Inside a ball launcher's base, this floor carries the feeder and ties the base to the column it hangs from. From the column's axis (x right, y rearward, heights from the deck's underside), it meets side walls 210 mm apart with M4 screws at y −20, 40 and 125, 14 mm up; the column's foot on top, with M4 bolts at x ±30, y −19 and 11; and a gear motor below at (38, 86), with a 10 mm pilot and M3 screws at x 13 and 46, y 77 and 95. A hopper with a flat-bottomed well of 62 mm radius stands over the motor, on three M3 posts 21 mm from its shaft at −60°, 60° and 180°. A cable plug needs a 20 mm grommet hole at (−38, 42). With the catch net folded on its rear, the base pulls with 55 N, 90 mm behind the column. There is room from y −43 to 147; 1,000 a year.

The pull of 55 N at 90 mm loads the rear pair of column bolts most: about the front pair, 55 × 109/30 = 200 N, or 100 N each. With the walls 75 mm further out, the sheet bends with 7,500 N mm. A strip 40 mm wide and 3 mm thick has a modulus of 60 mm³, so it sees 125 MPa, below the least yield of 5052-H32, 160 MPa.

The 3 mm also takes the motor screws' countersinks, which are 1.7 mm deep. Their heads must be flush, because the hopper's well stands on them.

Laser cutting and three bends make a shallow pan. The side flanges, 22 mm high, lie against the walls and hold clinch nuts for the wall screws. The deck is 209 mm wide over them; 210 mm, just as the walls are apart, would leave nothing for the walls' paint and the bends' tolerance. The screws draw the thin walls in over the 0.5 mm on each side. The front flange stiffens the edge just ahead of the column's bolts. The rear has none: the well reaches y 148, past the deck's end at 145.

An 11 mm hole clears the motor's pilot. The sheet is deburred and left bare.

The part in CadQuery (millimetres):

```python
"""Deck."""

import math
import cadquery as cq

SHEET = 1.5  # thickness and inner bend radius of the base's steel
BASE_HALF = 106.5
CLEAR = {3: 3.4, 4: 4.5, 5: 5.5, 8: 9}  # clearance holes by thread
CLINCH = {3: (4.2, 6.3, 1.5), 4: (5.4, 7.9, 2)}  # shank, body and height of self-clinching nuts
SUNK = 2.24  # head of an ISO 10642 screw, in thread diameters
DECK_Z, DECK_T, DECK_Y, DECK_H, DECK_FRONT_HALF = 32, 3, (-41, 145), 22, 84  # a pan between the side walls
DECK_SCREW_Y, DECK_SCREW_Z = (-20, 40, 125), 46
DECK_GAP = 0.5  # to each side wall, for its paint and the bends' tolerance
GROMMET_AT = (-38, 42)
GROMMET_HOLE = 20
ORBIT, ROTOR_Y = 38, 86
HOPPER_POSTS = (-60, 60, 180)
HOPPER_POST_R = 21
GEAR_HOLES = [(x, y) for x in (-25, 8) for y in (-9, 9)]
ELBOW_BOLT_X, ELBOW_BOLT_Y = 30, (-19, 11)


def polar(radius, angle):
    return radius * math.cos(math.radians(angle)), radius * math.sin(math.radians(angle))


def block(width, y, length, z):
    """A box across the middle, from y and z on, as high as the deck."""
    return cq.Workplane("XY", origin=(0, y, z)).box(width, length, DECK_H, centered=(True, False, False))


ELBOW_BOLTS = [(s * ELBOW_BOLT_X, y) for s in (-1, 1) for y in ELBOW_BOLT_Y]
GEAR_SCREWS = [(ORBIT + x, ROTOR_Y + y) for x, y in GEAR_HOLES]
HOPPER_HOLES = [polar(HOPPER_POST_R, angle) for angle in HOPPER_POSTS]
HOPPER_SCREWS = [(ORBIT + x, ROTOR_Y + y) for x, y in HOPPER_HOLES]

front, rear = DECK_Y
width, start = 2 * (BASE_HALF - SHEET - DECK_GAP), front + 3 * DECK_T

# floor and side walls
pan = (
    block(width, start, rear - start, 0)
    .edges("|Y and <Z")
    .fillet(2 * DECK_T)
    .cut(block(width - 2 * DECK_T, start, rear - start, DECK_T).edges("|Y and <Z").fillet(DECK_T))
)

# front wall
lip = (
    block(2 * DECK_FRONT_HALF, front, start - front, 0)
    .edges("|X and <Y and <Z")
    .fillet(2 * DECK_T)
    .cut(
        block(2 * DECK_FRONT_HALF, front + DECK_T, start - front, DECK_T)
        .edges("|X and <Y and <Z")
        .fillet(DECK_T)
    )
)

# holes in the floor
deck = (
    pan.union(lip)
    .copyWorkplane(cq.Workplane("XY", origin=(0, 0, DECK_T)))
    .pushPoints(HOPPER_SCREWS)
    .hole(CLINCH[3][0], DECK_T)
    .pushPoints(ELBOW_BOLTS)
    .hole(CLINCH[4][0], DECK_T)
    .pushPoints([(ORBIT, ROTOR_Y)])
    .hole(11, DECK_T)
    .pushPoints([GROMMET_AT])
    .hole(GROMMET_HOLE, DECK_T)
    .pushPoints(GEAR_SCREWS)
    .cskHole(CLEAR[3], 3 * SUNK, 90, DECK_T)
)

# holes through both side walls
side_holes = (
    cq.Workplane("YZ")
    .pushPoints([(y, DECK_SCREW_Z - DECK_Z) for y in DECK_SCREW_Y])
    .circle(CLINCH[4][0] / 2)
    .extrude(BASE_HALF, both=True)
)

result = deck.cut(side_holes)
```
